The cannon on a toy robot's arm ends in a separate dark tip, set into a yellow muzzle.
- The muzzle is ABS. Its end has a round recess, 1.5 mm deep and 6.8 mm across at its flat floor. From the floor a 4.2 mm bore runs 7.7 mm deep.
- The tip covers the bore and stands out below the recess's rim, where a child can grip it. It has to stay in under a pull of 90 N.
- It points outward at the lowest end of the arm, so it mustn't be able to scratch or poke.
- It is fitted by hand, without a tool, at 100,000 a year, and isn't painted.

Black ABS bonds to the ABS muzzle with solvent cement and needs no paint. A peg 4.1 mm across and 3 long goes into the bore with 0.1 mm of play for the cement. Its side has π × 4.1 × 3 = 39 mm², so 90 N loads the joint with 2.3 MPa.

The head is 6.6 mm across, which leaves 0.1 mm a side at the floor of the muzzle's recess, and 4.5 mm long, so 3 mm of it stands out. A 2.8 mm radius rounds almost the whole end, so there is no edge to scratch with. A solid piece would sink as it cools, so a 2.1 mm core runs in through the peg. It leaves 1 mm of wall in the peg and 2 mm at the tip, and the muzzle hides its opening. Injection moulding makes the whole shape in a plain two-plate mould.

CAD program (FreeCAD, mm):

```python
"""Cannon nose. z is the muzzle's axis; the floor of the muzzle's recess is at z = 57, and the tip points down."""

from math import radians, tan
import FreeCAD as App
import Part
from FreeCAD import Vector

DRAFT = 1
RIB_DRAFT = 0.6
GLUE = 0.1
MUZZLE = ((2.1, 57), (3.4, 57), (3.45, 55.5), (4.8, 55.6), (6.3, 58.3), (6.9, 61.3), (3.4, 61.6), (3.4, 63.5), (4.7, 63.6), (4.7, 64.6), (2.1, 64.7))
NOSE_D, NOSE_Z = 6.6, 52.5


def post(d, start, end, draft=RIB_DRAFT):
    """A round boss or core pin, d across at start."""
    foot, length = Vector(0, 0, start), abs(end - start)
    way = Vector(0, 0, 1 if end > start else -1)
    if draft:
        return Part.makeCone(d / 2, d / 2 - length * tan(radians(draft)), length, foot, way)
    return Part.makeCylinder(d / 2, length, foot, way)


seat = MUZZLE[0][1]
nose = post(NOSE_D, seat, NOSE_Z, DRAFT)
nose = nose.makeFillet(2.8, [min(nose.Edges, key=lambda e: e.CenterOfMass.z)])
nose = nose.fuse(post(2 * MUZZLE[0][0] - GLUE, seat, seat + 3, 0)).removeSplitter()
nose = nose.cut(post(2.1, seat + 3, NOSE_Z + 2))

result = nose
Part.show(result)
```
